When the lid of our cleaning robot is shut, splashes must stay in the clean-water tank. You're designing the seal round its filling mouth.

The mouth's rubber collar is 98 mm across, nearly round, and stands 2 mm above the steel roof. The lid's flat underside stops 3 mm above the roof, set by its hinges. It has no latch: its weight, about 30 N at 235 mm from the hinge line, and the friction of two 3.5 N m hinges keep it down. The middle of the mouth is 370 mm from that line. The seal should lift away with the lid, and has the flat roof round the collar to close on. A pump draws up to 2 L/min from the tank, which has no other vent. The lid is opened every day, and it should shut with a light push. 200 a year.

With only 3 mm between lid and roof and a light closing force, a soft closed-cell foam ring fits best, cut flat from sheet.

It is 4.5 mm thick, so the shut lid squeezes it by a third. That is enough to follow an uneven roof without holding the lid open or crushing the foam for good. The inside is 100 mm across, which clears the collar by 1 mm all round, so the foam lies on the roof and never rides up on the rubber. The band is 7 mm wide: enough to glue, and little area to press. The foam must take no more than 10 kPa when squeezed by a third: on 2,300 mm² that is 23 N, a light push. The lid's weight and its hinges' friction hold down (7 + 7) N m / 0.37 m = 38 N, so it stays shut. Common soft cell rubber takes 15 to 35 kPa at only a quarter's squeeze, 35 to 80 N here, and could lift the lid again.

A complete ring would let the pump pull a vacuum in the tank. I leave a 6 mm gap at the rear. Shut, it is 6 × 3 mm, and 2 L/min of air passes at under 2 m/s. A little spray could get out there, which I accept for the vent.

The part in CadQuery (millimetres):

```python
"""Clean gasket. Lies on the roof round the filler, so the hinges alone set its squeeze; its gap vents the tank.
Drawn unsqueezed, where it sits in the robot: z = 0 is the floor, the roof's top is at z = 1003, and +y is the rear."""

import cadquery as cq

LID_Z = 1008
LID_T = 2
GASKET_T = 4.5
GASKET_W = 7
CLEAN_Y = (-250, -43)
CLEAN_NECK, CLEAN_NECK_R, NECK_RIM = 110, 54, 15
CLEAN_MOUTH, CLEAN_MOUTH_R = CLEAN_NECK - 2 * NECK_RIM, CLEAN_NECK_R - NECK_RIM
FILLER_FLANGE = 9


def level(z):
    """A workplane at height z, centred on the clean mouth."""
    return cq.Workplane("XY", origin=(0, sum(CLEAN_Y) / 2, z))


def grown_mouth(by):
    """A gasket-thick block with the clean mouth's outline, every edge moved outward."""
    size = CLEAN_MOUTH + 2 * by
    return (
        level(LID_Z - LID_T - GASKET_T)
        .rect(size, size)
        .extrude(GASKET_T)
        .edges("|Z")
        .fillet(CLEAN_MOUTH_R + by)
    )


gap = (
    level(LID_Z - LID_T - GASKET_T)
    .center(0, CLEAN_MOUTH / 2)
    .rect(6, 50)
    .extrude(GASKET_T)
)

result = (
    grown_mouth(FILLER_FLANGE + 1 + GASKET_W)
    .cut(grown_mouth(FILLER_FLANGE + 1))
    .cut(gap)
)
```
